The pump housing of a bottle-top burette has a flat deck, 3 mm thick, which this part clamps onto the shoulder of a valve block, so that the piston's thrust of 80 N, or 278 N when the motor stalls, can't lift it. Taking the deck's top as z = 0, the block's M35 x 1.5 neck comes up through a 35.3 mm hole to z = 11.5 mm, threaded from z = -0.5 mm up, its shoulder under the deck is 38 mm across, and a glass cylinder 30 mm across rises out of the neck. The neck is a soft fluoropolymer that creeps, so the clamp must be able to follow it; an O-ring groove in the deck begins at 52.4 mm diameter, the drive unit's foot comes down around the part with a 52.8 mm bore, the housing is steamed at 121 °C with this part on it and the drive unit taken off, and 2,000 are made yearly.

The clamp must hold 278 N and still have thread to spare when the neck has crept. The threaded sleeve is therefore 13 mm high inside, and the neck ends 1.5 mm under its ceiling. The sleeve's lowest 1 mm is a plain 35.4 mm bore, so that the nut can follow the whole 1.5 mm. With a thread that began right at its foot it could follow by only 0.5 mm, and would there meet the plain neck below the neck's thread.

About 9.5 mm of thread engages. At stall it sees 278 / (π x 34 x 9.5 / 2) = 0.55 MPa of shear, which is little for PP. PP also stands the steam. The nut is moulded on a core that unscrews. Smooth and round all over, it would turn with that core. The skirt's outside therefore has 16 upright grooves, 0.6 mm deep and 3 mm wide at their open tops, by which the cavity holds the nut while the core turns out; they give the hand a grip too. They end 2 mm above the foot, and narrow a little toward it as draft.

The sleeve's wall is 2.5 mm, 2.3 mm at its mouth, and stands right above the block's shoulder, so its clamping force goes straight down through the deck. An outer skirt, 52 mm across, gives the hand a good lever and bears on the deck too. It stays 0.2 mm inside the O-ring groove. The space between sleeve and skirt is cored out, so no wall is thicker than 2.7 mm. The roof has a 30.4 mm hole, which clears the glass by 0.2 mm.

CAD program (CadQuery, mm):

```python
"""Cylinder nut."""

import cadquery as cq

WALL = 2.5
NECK_D = 35
GLASS_D = 30
DISC_R, DISC_H = 26, 15.5
MOUTH_D, MOUTH_H = 35.4, 1  # plain, so that the nut can follow as the neck creeps
GROOVES, GROOVE_W, GROOVE_DEPTH, GROOVE_FOOT = 16, 3, 0.6, 2

under, sleeve = DISC_H - WALL, NECK_D / 2 + WALL

# A profile of (radius, height) turned about z
nut = (
    cq.Workplane("XZ")
    .polyline([
        (MOUTH_D / 2, 0),
        (sleeve, 0),
        (sleeve + 0.2, under),
        (DISC_R - 2.4, under),
        (DISC_R - 2.2, 0),
        (DISC_R, 0),
        (DISC_R - 0.2, DISC_H),
        (GLASS_D / 2 + 0.2, DISC_H),
        (GLASS_D / 2 + 0.2, under),
        (NECK_D / 2, under),
        (NECK_D / 2, MOUTH_H),
        (MOUTH_D / 2, MOUTH_H),
    ])
    .close()
    .revolve(360, (0, 0, 0), (0, 1, 0))
    .faces(">Z")
    .edges(cq.selectors.RadiusNthSelector(-1))
    .fillet(1)
)

# The cavity holds the nut by these while the core unscrews; cut from the top down, they narrow as draft
grooves = (
    cq.Workplane("XY", origin=(0, 0, DISC_H))
    .polarArray(DISC_R - 0.2 - GROOVE_DEPTH + 2, 0, 360, GROOVES)
    .rect(4, GROOVE_W)
    .extrude(GROOVE_FOOT - DISC_H, taper=0.6)
)
nut = nut.cut(grooves)

result = nut
```
